One toothed wheel at the rear pulls each track of a small robot chassis. Sideways positions count outward from the track's centre plane.
- Track: endless rubber, 3 mm thick, pitch 9.5 mm under tension. Its inner bands are 1.8 mm thick. Between the shoes they leave windows 2.9 mm long and 9 mm wide, on the centre plane. Two rows of guide horns stand 21.2 mm apart.
- The axis lies 21.8 mm above the floor.
- Shaft: a 5 mm hexagon, 10 mm long, whose end lies at +0.5 mm and is tapped M2.5. The gear case ends at -10.25 mm.
- Torque: 0.16 N m at stall, both ways.
- Nothing may stand out beyond the track's edge at +21 mm. The outer face should look like an excavator's hub, with ribs and bolts.
- Dry use; 100,000 a year.

Axis height less track thickness gives a rim radius of 18.8 mm. The bands bend at their middle, 0.9 mm further out, so thirteen teeth give a pitch of 2π × 19.7 / 13 = 9.52 mm, which suits the stretched track.

Each tooth is 1.8 mm thick at its root and 7.6 mm wide, inside the window. It stands 2.6 mm above the rim and tapers to 1.2 mm, so it enters easily and stays 0.4 mm short of the tread. If one tooth took the whole stall pull of 0.16 / 0.0197 = 8 N at its tip, its root would see about 5 MPa.

The rim is 20 mm wide and leaves 0.6 mm to each row of horns. I mould the wheel in acetal, which slides well on rubber and wears slowly. The hexagonal socket ends in a 2 mm floor, which the screw clamps against the end of the shaft; that sets the wheel's position. The ribbed hub cap reaches 20 mm out, and four inner ribs tie it to the hub.

The model, in FreeCAD:

```python
"""Sprocket."""

import math
import FreeCAD as App
import Part
from FreeCAD import Vector

WALL = 2
DRAFT = 0.6  # degrees
CLEAR = 2.8
HEAD_ROOM = 5.6
TRACK_Y = 64
BAND_T = 1.8
BANDS = [(4.5, 13), (17.5, 19.3)]  # from the middle of the track
WHEEL_R, WHEEL_W, WHEEL_WALL, SPROCKET_TEETH = 18.8, 20, 1.8, 13
CAP_D, CAP_OUT, CAP_RIBS, CAP_RIB_R, CAP_BOLTS, CAP_BOLT_R = 24, 19, 16, 6.4, 12, 10.1
TOOTH_H = 2.6
TOOTH_ROOT = 1.8
TOOTH_TIP = 1.2
SPROCKET_HUB_D = 9.4
DRIVE_SHAFT_Y = 27
DRIVE_SHAFT_L = 37.5
HEX_AF = 5


def lean(height):
    return abs(height) * math.tan(math.radians(DRAFT))


def oblong(x0, x1, y0, y1):
    return [(x0, y0), (x1, y0), (x1, y1), (x0, y1)]


def hexagon(radius, x=0):
    return [(x + radius * math.cos(math.radians(60 * k)), radius * math.sin(math.radians(60 * k))) for k in range(6)]


def outline(points):
    return Part.Face(Part.makePolygon(points + points[:1]))


def drafted(corners, z, height):
    """The counterclockwise outline extruded from level z, narrowing as it goes."""
    start = [Vector(x, y, z) for x, y in corners]
    sides = [(b - a).normalize() for a, b in zip(start, start[1:] + start[:1])]
    inward = [Vector(-s.y, s.x, 0) for s in sides]
    end = [
        p + (m + n) * (lean(height) / (1 + m.dot(n))) + Vector(0, 0, height)
        for p, m, n in zip(start, inward[-1:] + inward[:-1], inward)
    ]
    faces = [outline(start), outline(end)]
    for k in range(len(start)):
        faces.append(outline([start[k - 1], start[k], end[k], end[k - 1]]))
    return Part.Solid(Part.Shell(faces))


def post(d, start, end):
    """A round post, or the pin of a hole, of diameter d at start; it narrows toward end."""
    return Part.makeCone(d / 2, d / 2 - lean(end - start), abs(end - start), Vector(0, 0, start), Vector(0, 0, math.copysign(1, end - start)))


def turned(*corners):
    """Revolves the section (radius, z) about z."""
    return outline([Vector(x, 0, z) for x, z in corners]).revolve(Vector(0, 0, 0), Vector(0, 0, 1), 360)


def polar(shape, count):
    return [shape.rotated(Vector(0, 0, 0), Vector(0, 0, 1), k * 360 / count) for k in range(count)]


def rim(radius, thick):
    """A wheel's rim, drafted both ways from its middle."""
    w, d = WHEEL_W / 2, lean(WHEEL_W / 2)
    return turned((radius, 0), (radius - d, w - 0.4), (radius - d - 0.4, w), (radius - thick + d, w), (radius - thick, 0), (radius - thick + d, -w), (radius - d - 0.4, -w), (radius - d, 0.4 - w))


def make_sprocket():
    w, r, seat = WHEEL_W / 2, CAP_D / 2, DRIVE_SHAFT_Y + DRIVE_SHAFT_L - TRACK_Y
    flank = [(WHEEL_R - 1, TOOTH_ROOT / 2), (WHEEL_R + BAND_T / 2, TOOTH_ROOT / 2), (WHEEL_R + TOOTH_H, TOOTH_TIP / 2)]
    tooth = [(x, -y) for x, y in flank] + flank[::-1]
    teeth = []
    for height in (BANDS[0][0] - 0.7, 0.7 - BANDS[0][0]):
        teeth += polar(drafted(tooth, 0, height), SPROCKET_TEETH)
    sprocket = rim(WHEEL_R, WHEEL_WALL).multiFuse(teeth).removeSplitter()

    # web and hub cap
    web = turned((WHEEL_R - 1, -0.9), (WHEEL_R - 1, 0.9), (r + 0.2, 0.9), (r, CAP_OUT - 0.8), (r - 0.8, CAP_OUT), (0, CAP_OUT), (0, CAP_OUT - WALL), (r - 1.8, CAP_OUT - WALL), (r - 1.6, -0.9))
    hub = post(SPROCKET_HUB_D, CAP_OUT - 1, -w)
    spokes = polar(drafted(oblong(4, r - 1, -0.75, 0.75), CAP_OUT - 1, 2 - CAP_OUT), 4)
    sprocket = sprocket.multiFuse([web, hub] + spokes).removeSplitter()

    rib = Part.makeBox(4.6, 0.9, 1, Vector(CAP_RIB_R - 2.3, -0.45, CAP_OUT))
    bolt = outline([Vector(x, y, CAP_OUT) for x, y in hexagon(0.9, CAP_BOLT_R)]).extrude(Vector(0, 0, 1))
    disc = Part.makeCylinder(4.4, 1, Vector(0, 0, CAP_OUT))
    sprocket = sprocket.multiFuse([disc] + polar(rib, CAP_RIBS) + polar(bolt, CAP_BOLTS)).removeSplitter()

    socket = hexagon((HEX_AF / 2 + 0.05 + lean(seat + w)) / math.cos(math.radians(30)))
    sprocket = sprocket.cut(drafted(socket, -w, seat + w))
    sprocket = sprocket.cut(Part.makeCylinder(CLEAR / 2, CAP_OUT + w, Vector(0, 0, -w)))
    sprocket = sprocket.cut(post(HEAD_ROOM + 0.3, CAP_OUT + 1, seat + WALL))
    return sprocket.removeSplitter()


result = make_sprocket()
Part.show(result)
```
